- Foot of a welded frame on which a robot tapes cartons. One stands under each corner, 1,200 a year in all.
- Above: the underside of a 30 mm wide steel box tube with a 2 mm wall, 150 mm over the floor. The joint is permanent.
- Below: a bought rubber foot with a 30 x 30 mm head, 5 mm high. Its 26 mm square shank is pressed 16 mm into this part.
- Load: 250 N down. If someone shoves the frame, the rubber can grip with as much again sideways at the floor.
- Floors are swept and sometimes damp-mopped.

The shove is worse than the weight. It bends the leg with 250 N x 150 mm = 37.5 N m at the top weld. A 30 x 30 x 2 mm tube has about 1,870 mm³ of section modulus, so the stress there is 20 MPa. Straight down it is only 250 / 217 = 1 MPa.

That tube also has the 26 mm square inside that the rubber foot needs, and it is as wide as the tube above, so the weld runs along flush faces. S235 welds to the frame without trouble.

Length follows from the stack of heights: 150 mm less 5 mm of rubber is 145 mm. A square saw cut at both ends is all the work there is. The rubber keeps the steel's cut end off the wet floor, and the powder coat goes on with the whole frame.

The model, in CadQuery:

```python
"""Fixture leg, upright along z. The origin is at the middle of its length, 77.5 mm over the floor."""

import cadquery as cq

TUBE, TUBE_WALL = 30, 2
FIXTURE_Z = 180
LEG_PAD = 5

LEG_L = FIXTURE_Z - TUBE - LEG_PAD

bore = (
    cq.Workplane("XY")
    .box(TUBE - 2 * TUBE_WALL, TUBE - 2 * TUBE_WALL, LEG_L)
    .edges("|Z")
    .fillet(3 - TUBE_WALL)
)

result = cq.Workplane("XY").box(TUBE, TUBE, LEG_L).edges("|Z").fillet(3).cut(bore)
```
